This part houses the blade of a walk-behind mower and carries everything else. Datum: the blade's axis at ground level, x forward.

- Blade: sweeps 243 mm radius, underside 44 mm up, 3,000 rpm.
- Engine: face 130 mm up, three 3/8 in screws on a 203.2 mm circle; shaft and belt pulley hang below it. 8.3 N m.
- Front cover: four M8 bolts at ±32.5°, 70 and 106 mm up.
- Handle brackets: flat plates 354 mm apart, three M8 bolts each. The drive shaft crosses them at x −323, 84 mm up, and goes in from below. The height adjustment's 12.7 mm tie rod crosses them too, and swings ahead of the shaft and below it, 42 mm from its axis.
- Rear door and bag: close on a face that slopes down rearward at 43°. The bag's mouth is 296 mm wide.
- Side outlet on the right, at least 120 × 45 mm.
- Side flap: sprung shut over that outlet; two M6 hinge bolts through the top.
- Rear baffle: guards the blade behind, where this part is open, down to 38 mm. Two M6 bolts in the sloping face, 274 mm apart, and one in a clinch nut in the engine's seat.
- Belt guard: under the seat, three M6 clinch nuts on a 200 mm circle.
- Trail shield: on a 6 mm rod that the brackets carry at x −392, 57 mm up.
- Door springs: a leg of each in the sloping face, 212.5 mm apart. Drive cable: a grommet in the roof, in a 14 mm hole.

The grip, 0.95 m up, is pressed with 150 N. Stones, wet grass. Keep it under 5.5 kg; 100,000 a year.

The part must guard a blade, hold an engine and stay under 5.5 kg, so it gets its stiffness from form. I draw it in one piece from 1.5 mm DC01 steel; about 0.42 m² of sheet gives 4.9 kg. At 100,000 a year the three drawing stages, trimming and piercing dies pay.

The round wall has 251 mm outside radius, which leaves 6.5 mm at the blade's tips, and its rim lies 38 mm up, 6 mm below the blade. An 11 mm lip stiffens that rim. The top is 140 mm up, with the engine's seat sunk to 130 mm in two steps. Behind, the roof climbs to 205 mm as a tunnel for the grass, then falls at 43° to seat door and bag, with an opening 252 mm wide.

No drawn radius is under 6 mm, four thicknesses. Holes, the 140 × 52 mm side window and the notches for the drive shaft and the tie rod are cut after drawing, so they stay true. Powder coat covers it.

CAD program (CadQuery, mm):

```python
"""Deck."""

from math import cos, radians, sin, sqrt, tan
import cadquery as cq

SIDES = (-1, 1)  # right, left


def polar(r, angle, about=(0, 0)):
    return about[0] + r * cos(radians(angle)), about[1] + r * sin(radians(angle))


SHEET, DECK_R, DECK_Y, DECK_EDGE, DECK_WAIST, LIP = 1.5, 251, 177, 25, 150, 11
RIM, TAIL_RIM, SEAT, TOP, TUNNEL = 38, 46, 130, 140, 205
SEAT_STEPS = [(17, 150, 136), (0, 117, SEAT)]  # centre x, radius and height of each floor
SEAT_HOLE = 150
ENGINE_BOLTS = [polar(101.6, a) for a in (-90, 30, 150)]  # 8 in bolt circle of vertical-shaft engines
GUARD_BOLTS, DUCT_BOLT = [polar(100, a) for a in (-30, 90, 210)], (-107, 0)
SIDE_WINDOW = [(-22, 60, 10), (118, 60, 10), (118, 112, 10), (-22, 112, 10)]  # x, z, corner radius
AXLE_NOTCH = [(-340, 30), (-268, 30), (-268, 102, 10), (-340, 102, 10)]
REAR_OPENING = [(-500, -126), (-326, -126, 12), (-326, 126, 12), (-500, 126)]  # x, y; the baffle is its sill
GROMMET = (-272, 136)
HINGE = (-311, 226)
TAIL_SLOPE = 43
DOOR_SKIRT = 20
DOOR_SPRING = dict(wrap=13 * 360 + 316, pitch=2.9)
SPRING_Y = 146.5 - DOOR_SPRING["pitch"] * DOOR_SPRING["wrap"] / 360  # of the leg in the deck
SPRING_EYE = 26.3  # down the tail
WHEEL_R = 101.5
REAR_X = -285
MODULE = 2
PINION_TEETH = 17
RING_TEETH = 59
THROW = MODULE * (RING_TEETH - PINION_TEETH) / 2
ARM_POSE = 25
REAR_PIVOT = polar(-THROW, ARM_POSE, (REAR_X, WHEEL_R))
BRACKET_BOLTS = [(-297, 165), polar(70, 31, REAR_PIVOT), (-252, 62)]  # x, z; the second one's head is also the height adjustment's upper stop
COVER_ROWS = (70, 106)
COVER_ANGLES = (-32.5, 32.5)
FLAP_ANGLE = -78.5
FLAP_PIN = (207, 160)
FLAP_Y = 18.5
HINGE_BOLTS = [(-4, -28), (-4, 28)]
TAIL_BOLTS, TAIL_BOLT_DOWN = (-137, 137), 214
SHIELD_HINGE = (-392, 57)
SHIELD_PASS = 12  # the brackets carry the rod; it passes clear through the deck, wherever their bolts have set them
TAIL_COS, TAIL_SIN = polar(1, TAIL_SLOPE)
TAIL = cq.Plane(
    origin=(HINGE[0] + DOOR_SKIRT * TAIL_SIN, 0, HINGE[1] - DOOR_SKIRT * TAIL_COS),
    xDir=(-TAIL_COS, 0, -TAIL_SIN),
    normal=(-TAIL_SIN, 0, TAIL_COS),
)


def outline(corners, inset=0):
    """A polygon whose corners are (x, y) or (x, y, radius)."""
    wire = cq.Wire.makePolygon([cq.Vector(*c[:2]) for c in corners], close=True)
    for corner in corners:
        if len(corner) > 2:
            point = cq.Vector(*corner[:2])
            nearest = min(wire.Vertices(), key=lambda v: (v.Center() - point).Length)
            wire = wire.fillet2D(corner[2], [nearest])
    if inset:
        wire = wire.offset2D(-inset, "arc")[0]
    return cq.Sketch().face(wire)


def across(corners, half=400, inset=0):
    """A side view, run through the mower."""
    return cq.Workplane("XZ", origin=(0, half, 0)).placeSketch(outline(corners, inset)).extrude(2 * half)


def deck_plan(inset, z=0):
    r, y = DECK_R - inset, DECK_Y - inset
    # centre of the waist's arc, which touches the round front and the straight side
    waist_y = DECK_Y + DECK_WAIST
    waist_x = -sqrt((DECK_R + DECK_WAIST) ** 2 - waist_y**2)
    k = r / (DECK_R + DECK_WAIST)
    return (
        cq.Workplane("XY", origin=(0, 0, z))
        .moveTo(-540, -y)
        .lineTo(waist_x, -y)
        .tangentArcPoint((waist_x * k, -waist_y * k), relative=False)
        .threePointArc((r, 0), (waist_x * k, waist_y * k))
        .tangentArcPoint((waist_x, y), relative=False)
        .lineTo(-540, y)
        .close()
    )


def deck_form(inset):
    """The drawn shape before trimming: its outside at inset 0, its inside at SHEET."""
    tail = [(TAIL.origin.x - (TAIL.origin.z - z) / tan(radians(TAIL_SLOPE)), z) for z in (TUNNEL, 0)]
    profile = [(300, 0), (300, TOP), (-162, TOP, 50), (-240, TUNNEL, 50), (*tail[0], 35), tail[1]]
    body = deck_plan(inset, 20).extrude(TUNNEL).intersect(across(profile, inset=inset))
    # the edges between the upright walls and the top
    body = body.edges("not(|Y or |Z or <Z)").fillet(DECK_EDGE - inset)

    above = TOP
    for x, r, z in SEAT_STEPS:
        r, grow = r + inset * tan(radians(15)), (above - z) / tan(radians(30))
        floor, brim = (x, 0, z - inset), (x, 0, above - inset)
        body = body.cut(cq.Workplane(obj=cq.Solid.makeCone(r, r + grow, above - z, cq.Vector(*floor))))
        body = body.edges(cq.selectors.NearestToPointSelector(floor)).fillet(6.5 + inset)
        body = body.edges(cq.selectors.NearestToPointSelector(brim)).fillet(8 - inset)
        above = z

    rim = RIM + SHEET - inset
    flange = cq.Workplane("XY", origin=(-110, 0, rim)).rect(900, 680).extrude(-(30 - inset))
    body = body.union(flange)
    face = body.faces("|Z").filter(lambda f: abs(f.Center().z - rim) < 0.01).val()
    return body.newObject(face.innerWires()[0].Edges()).fillet(6 + inset)


def punch(plane, diameter, points):
    """Round cutters that reach 5 to both sides of a workplane."""
    return plane.workplane(offset=-5).pushPoints(points).circle(diameter / 2).extrude(10)


def deck_holes():
    """The cutters of every round hole."""
    seat = cq.Workplane("XY", origin=(0, 0, SEAT))
    flap = cq.Workplane("XY", origin=(0, 0, TOP)).transformed(rotate=(0, 0, FLAP_ANGLE))
    tail = cq.Workplane(TAIL)
    cutters = [
        punch(seat, SEAT_HOLE, [(0, 0)]),
        punch(cq.Workplane("XY", origin=(0, 0, TUNNEL)), 14, [GROMMET]),
        punch(seat, 10.5, ENGINE_BOLTS),
        punch(seat, 8.75, [*GUARD_BOLTS, DUCT_BOLT]),
        punch(flap, 6.6, [(FLAP_PIN[0] + x, FLAP_Y + y) for x, y in HINGE_BOLTS]),
        punch(tail, 6.6, [(TAIL_BOLT_DOWN, y) for y in TAIL_BOLTS]),
        punch(tail, 6, [(SPRING_EYE, s * SPRING_Y) for s in SIDES]),
    ]
    for a in COVER_ANGLES:
        front = cq.Plane(origin=(*polar(DECK_R, a), 0), xDir=(0, 0, 1), normal=(*polar(1, a), 0))
        cutters.append(punch(cq.Workplane(front), 9, [(z, 0) for z in COVER_ROWS]))
    for s in SIDES:
        wall = cq.Workplane("XZ", origin=(0, s * DECK_Y, 0))
        cutters.append(punch(wall, 9, BRACKET_BOLTS))
        cutters.append(punch(wall, SHIELD_PASS, [SHIELD_HINGE]))
    return cutters


result = (
    deck_form(0)
    .cut(deck_form(SHEET))
    .cut(across([(-600, 0), (-180, 0), (-180, RIM - 0.5), (-225, TAIL_RIM), (-600, TAIL_RIM)]))
    .intersect(deck_plan(-LIP).extrude(TUNNEL + 1))
    .cut(cq.Workplane("XZ").placeSketch(outline(SIDE_WINDOW)).extrude(300))
    .cut(across(AXLE_NOTCH))
    .cut(cq.Workplane("XY").placeSketch(outline(REAR_OPENING)).extrude(300))
)
for cutter in deck_holes():
    result = result.cut(cutter)
```
